A holding brake in a servo motor clamps a toothed disc; this part ties that disc to the shaft. Distances run rearward from the shaft's shoulder.
- Shaft seat: 25.04 mm across, 17.5 long. A 6 mm key lies from 1.75 to 15.75, its top 15 from the axis.
- Disc: 3 mm thick, from 14.45 to 17.45 with new linings. It has 28 inner teeth of module 1.5, must slide freely, and moves forward slightly as its linings wear.
- A fixed plate with a 48 mm bore lies from 9.65 to 13.45. The brake's armature starts at 18.45 and must never be touched.
- Torque: 10.5 N m, sometimes as a shock.
- The disc is slipped on last, from behind and unseen.

4,000 a year, dry, up to 130 °C.

C45 bar is strong enough unhardened: 10.5 N m on the 21 mm pitch radius is 500 N, shared by 28 teeth. The hub is turned, its keyway broached and its teeth hobbed.

It is 17.5 mm long, so it ends level with the disc and stays 0.95 short of the armature. Only the last 7 mm carry teeth, enough for the 3 mm disc and its travel. At 45 across the tips they pass the plate's 48 mm bore.

The rest is a 37 mm neck. That is below the tooth root of 38.25, so the hob runs out freely, and it still leaves 2.9 mm over the keyway's corners. The 25 H7 bore presses onto the seat. A 0.8 mm chamfer on the rear tips helps the unseen disc to find the teeth.

The model, in CadQuery:

```python
"""Brake hub."""

import cadquery as cq
from math import acos, cos, degrees, pi, radians, sin, tan

HUB_SEAT_D = 25
HUB_KEY = (6, 6, 14, 3.5)
BACKLASH = 0.05
SPLINE_M = 1.5
SPLINE_TEETH = 28
HUB_L = 17.5
HUB_NECK_D = 37
HUB_TEETH_L = 7
HUB_KEYWAY_R = HUB_SEAT_D / 2 + 2.8  # DIN 6885


def polar(r, angle):
    return r * cos(radians(angle)), r * sin(radians(angle))


def gap_angle(m, teeth, shift, r):
    """Half the gap between two 20 degree involute teeth at the radius r, in degrees."""
    involute, alpha = lambda a: tan(a) - a, radians(20)
    base = m * teeth / 2 * cos(alpha)
    return degrees(pi / 2 / teeth - (2 * shift * tan(alpha) - BACKLASH / m) / teeth - involute(alpha) + involute(acos(min(base / r, 1))))


def tooth_gap(m, teeth, shift, top, z, length):
    """That gap, centred on +x, from the root out to the radius top, cut upwards from z."""
    root = m * (teeth / 2 + shift - 1.25)
    radii = [root + (top - root) * k / 4 for k in range(5)]
    left = [polar(r, gap_angle(m, teeth, shift, r)) for r in radii]
    right = [(x, -y) for x, y in left]
    return (
        cq.Workplane("XY", origin=(0, 0, z))
        .spline(left)
        .lineTo(*right[-1])
        .spline(right[-2::-1], includeCurrent=True)
        .threePointArc((root, 0), left[0])
        .close()
        .extrude(length)
    )


SPLINE_R = SPLINE_M * (SPLINE_TEETH + 2) / 2
SEAT_R = HUB_SEAT_D / 2
NECK_R = HUB_NECK_D / 2
TEETH_Z = HUB_L - HUB_TEETH_L

hub = (
    cq.Workplane("XZ")
    .moveTo(SEAT_R + 0.8, 0)
    .lineTo(NECK_R - 0.3, 0)
    .lineTo(NECK_R, 0.3)
    .lineTo(NECK_R, TEETH_Z - 0.8)
    .tangentArcPoint((NECK_R + 0.8, TEETH_Z), relative=False)
    .lineTo(SPLINE_R - 0.3, TEETH_Z)
    .lineTo(SPLINE_R, TEETH_Z + 0.3)
    .lineTo(SPLINE_R, HUB_L - 0.8)
    .lineTo(SPLINE_R - 0.8, HUB_L)
    .lineTo(SEAT_R + 0.3, HUB_L)
    .lineTo(SEAT_R, HUB_L - 0.3)
    .lineTo(SEAT_R, 0.8)
    .close()
    .revolve(360, (0, 0, 0), (0, 1, 0))
)

gap = tooth_gap(SPLINE_M, SPLINE_TEETH, 0, SPLINE_R + 0.3, TEETH_Z, HUB_TEETH_L).val()
gaps = (
    cq.Workplane("XY")
    .polarArray(0, 180 / SPLINE_TEETH, 360, SPLINE_TEETH)
    .eachpoint(lambda loc: gap.moved(loc))
)
keyway = cq.Workplane("XY").box(HUB_KEYWAY_R, HUB_KEY[0], HUB_L, centered=(False, True, False))

result = hub.cut(gaps).cut(keyway)
```
